- Half of the return spring of small pliers. It works against a second leaf from the other handle, and together they push the handles open.
- Datum: its flat seat on the handle is y = 0, with x pointing toward the joint; mm. The seat runs on under the leaf to x = 28.
- It is held by two 1.4 pins at x = −3 and −8, with heads 2.4 across.
- At rest it crosses the second leaf at (31.6, 4.6). That leaf is 0.5 thick and stands there at 86.5° to the seat. Its end is a tongue 1.4 wide, which must not slip sideways or along this leaf.
- Closing the pliers pushes the crossing about 4.4 toward the seat.
- A soft grip covers it up to x = 21.5. Room there is 4.6 wide, and 0.8 high at x = 0, rising to 2.8 at the mouth.
- Damp hands, no upkeep.
- 200,000 a year.

The leaf has to give 4.4 mm at the crossing on every squeeze and stay elastic. I let it bend from just ahead of the pins, over about 32 mm. In 0.5 mm strip, bending freely all the way, the strain would be 1.5 × 0.5 × 4.4/32² = 0.32%. Bending only the part outside the grip, about 10 mm up to the crossing, would strain it by some 3% and leave it bent.

Hard 301 stainless strip suits the strain and the damp hands. It is stamped 4 mm wide and bent twice. Fitted, it sits at 4.5° at the root and a further 9° near the grip's mouth, to reach the crossing. Each bend is made 2.5° sharper for preload, which would bring the strain to about 0.46%. But the second bend stands only 1.6 mm above the seat and moves 0.47 times as far as the crossing, so it lands after 1.6/0.47 = 3.4 mm of the 4.4. The end of the leaf then bends on over it, which eases the root and loads the second bend; the strain peaks at about 0.4% in both. The inner radius of 2.5 mm is five thicknesses, gentle enough for hard strip.

A notch 2.2 mm wide and 2.2 mm deep in the tip takes the tongue with 0.4 mm on each side, leaving two 0.9 mm prongs. The root is 10 mm long, with 1.5 mm holes for the pins.

The model, in CadQuery:

```python
"""Fork leaf."""

import math
import cadquery as cq

OPEN = 25  # between the jaws at rest, where the springs hold the stop shut
NECK_Y = -2
KNEE_X = -18
SEAT_ANGLE = 24  # flat on the inner side of the tang, for the leaf
LEAF_T, ELBOW_BEND, PRONG_L = 0.5, 9, 2.2
LEAF_W = 4
NOTCH_W = 2.2
LEAF_BEND_R, LEAF_CORNER_R = 2.5, 0.25
LEAF_SETBACK = 28  # from the knee to the root's bend
ROOT_L, ROOT_BEND, SHANK_L = 10, 4.5, 19.5
PIN_XS, ROOT_HOLE_D = (-3, -8), 1.5
SEAT = cq.Location((KNEE_X, NECK_Y, 0), (0, 0, SEAT_ANGLE))
LEAF_PLACE = SEAT * cq.Location((-LEAF_SETBACK, 0, 0))
BEND_CENTRE = cq.Location((0, LEAF_BEND_R + LEAF_T / 2, 0))
SHANK = (
    cq.Location((0, LEAF_T / 2, 0))
    * BEND_CENTRE
    * cq.Location((0, 0, 0), (0, 0, ROOT_BEND))
    * BEND_CENTRE.inverse
)
ARM = (
    SHANK
    * cq.Location((SHANK_L, 0, 0))
    * BEND_CENTRE
    * cq.Location((0, 0, 0), (0, 0, ELBOW_BEND))
    * BEND_CENTRE.inverse
)
ARM_SLOPE = math.radians(OPEN / 2 + SEAT_ANGLE + ROOT_BEND + ELBOW_BEND)
ARM_START = cq.Location((0, 0, 0), (0, 0, OPEN / 2)) * LEAF_PLACE * ARM
CROSSING = -ARM_START.toTuple()[0][1] / math.sin(ARM_SLOPE)
SHOULDER = CROSSING - LEAF_T / 2 * math.tan(ARM_SLOPE)  # where each leaf bears on the other
ARM_L = SHOULDER + PRONG_L
gaps = [(0, NOTCH_W)]


def point(place, x, y):
    """The point (x, y) of a stretch of the leaf, in the leaf's own frame."""
    return (place * cq.Location((x, y, 0))).toTuple()[0][:2]


leaf = (
    cq.Workplane("XY")
    .moveTo(-ROOT_L, 0)
    .lineTo(0, 0)
    .tangentArcPoint(point(SHANK, 0, -LEAF_T / 2), relative=False)
    .lineTo(*point(SHANK, SHANK_L, -LEAF_T / 2))
    .tangentArcPoint(point(ARM, 0, -LEAF_T / 2), relative=False)
    .lineTo(*point(ARM, ARM_L, -LEAF_T / 2))
    .lineTo(*point(ARM, ARM_L, LEAF_T / 2))
    .lineTo(*point(ARM, 0, LEAF_T / 2))
    .tangentArcPoint(point(SHANK, SHANK_L, LEAF_T / 2), relative=False)
    .lineTo(*point(SHANK, 0, LEAF_T / 2))
    .tangentArcPoint((0, LEAF_T), relative=False)
    .lineTo(-ROOT_L, LEAF_T)
    .close()
    .extrude(LEAF_W / 2, both=True)
)

pin_holes = (
    cq.Workplane("XZ")
    .pushPoints([(x, 0) for x in PIN_XS])
    .circle(ROOT_HOLE_D / 2)
    .extrude(2 * LEAF_T, both=True)
)
leaf = leaf.cut(pin_holes)

for z, width in gaps:
    notch = cq.Workplane(cq.Plane(ARM * cq.Location((SHOULDER, 0, z)))).box(
        2 * PRONG_L, 2 * LEAF_T, width, centered=(False, True, True)
    )
    leaf = leaf.cut(notch)

result = (
    leaf.edges()
    .filter(lambda e: e.Center().x > SHANK_L + SHOULDER / 2 and abs(e.Length() - LEAF_T) < 1e-4)
    .fillet(LEAF_CORNER_R)
)
```
